Twenty of these free-running wheels are needed a year for a small indoor robot. Each carries 22 N and resists up to 18 N sideways at the floor. All positions are from the middle of the tyre, along the axle. The wheel sits on a steel sleeve, 15.96 mm across, that reaches from 2.75 mm outboard to 15.75 mm inboard and has a groove, 14.8 mm in diameter and 2.6 mm wide, at mid-length. The tyre is an O-ring of 55 mm bore and 3.5 mm cord, and must run at 66 mm outside diameter. When the axle is straight, the wheel presses a switch roller that lies between 11.2 and 14.4 mm inboard, at a radius of 13 mm. As the axle steers, fixed screw ends pass 5.6 mm inboard, at radii above 24 mm.

At this number I turn the wheel from acetal bar; a mould would not pay. Hub, rim, tyre groove and bore come from one chucking, so the tyre runs true to the sleeve.

The rim is 5.5 mm wide and passes the fixed screw ends by about 2.8 mm. Its round groove has a floor diameter of 59 mm, which stretches the O-ring by 7% and brings the tyre to 66 mm. The groove is 1.7 mm deep, about half the cord, so side grip cannot easily roll the tyre out.

The hub is 26 mm across, as the switch roller asks, and runs inboard along the whole sleeve. Its end has a 2.5 mm radius, and the roller still finds 2 mm of full diameter.

The bore is 16 mm, a sliding fit. An M2.5 set screw through the hub stands in the sleeve's groove, so a side load meets the groove's wall and not only friction.

CAD program (build123d, mm):

```python
"""Wheel."""

import math
from build123d import *

edge = 0.5
wheel_d, tyre_cord = 66, 3.5
rim_d, rim_w = 62.4, 5.5
wheel_hub_d, wheel_hub_len, wheel_hub_r = 26, 13, 2.5
wheel_in = -rim_w / 2 - wheel_hub_len
wheel_bore = 16
sleeve_len = rim_w + wheel_hub_len
wheel_screw_d, wheel_screw_z = 2.5, wheel_in + sleeve_len / 2
BASE = (Align.CENTER, Align.CENTER, Align.MIN)


def drum(d, z0, z1, mode=Mode.ADD):
    """A cylinder along z, on the piece that is being built."""
    with Locations((0, 0, z0)):
        Cylinder(d / 2, z1 - z0, align=BASE, mode=mode)


def rims(builder, *places):
    """The circular edges about the z axis at the given (diameter, z)."""
    circles = [e for e in builder.edges().filter_by(GeomType.CIRCLE) if math.hypot(e.arc_center.X, e.arc_center.Y) < 1e-4]
    return [e for e in circles if any(abs(2 * e.radius - d) < 1e-3 and abs(e.arc_center.Z - z) < 1e-3 for d, z in places)]


with BuildPart() as wheel:
    drum(rim_d, -rim_w / 2, rim_w / 2)
    drum(wheel_hub_d, wheel_in, 0)
    Hole(wheel_bore / 2)
    fillet(rims(wheel, (wheel_hub_d, wheel_in)), wheel_hub_r)
    chamfer(rims(wheel, (rim_d, rim_w / 2), (rim_d, -rim_w / 2), (wheel_bore, rim_w / 2), (wheel_bore, wheel_in)), edge)
    with BuildSketch(Plane.XZ):  # the tyre's groove
        with Locations((wheel_d / 2 - tyre_cord / 2 + rim_w / 2, 0)):
            SlotCenterToCenter(rim_w, tyre_cord)
    revolve(axis=Axis.Z, mode=Mode.SUBTRACT)
    with Locations(Plane.YZ.shift_origin((0, 0, wheel_screw_z))):
        drum(wheel_screw_d, 0, wheel_hub_d, Mode.SUBTRACT)  # M2.5 for the set screw

result = wheel.part
```
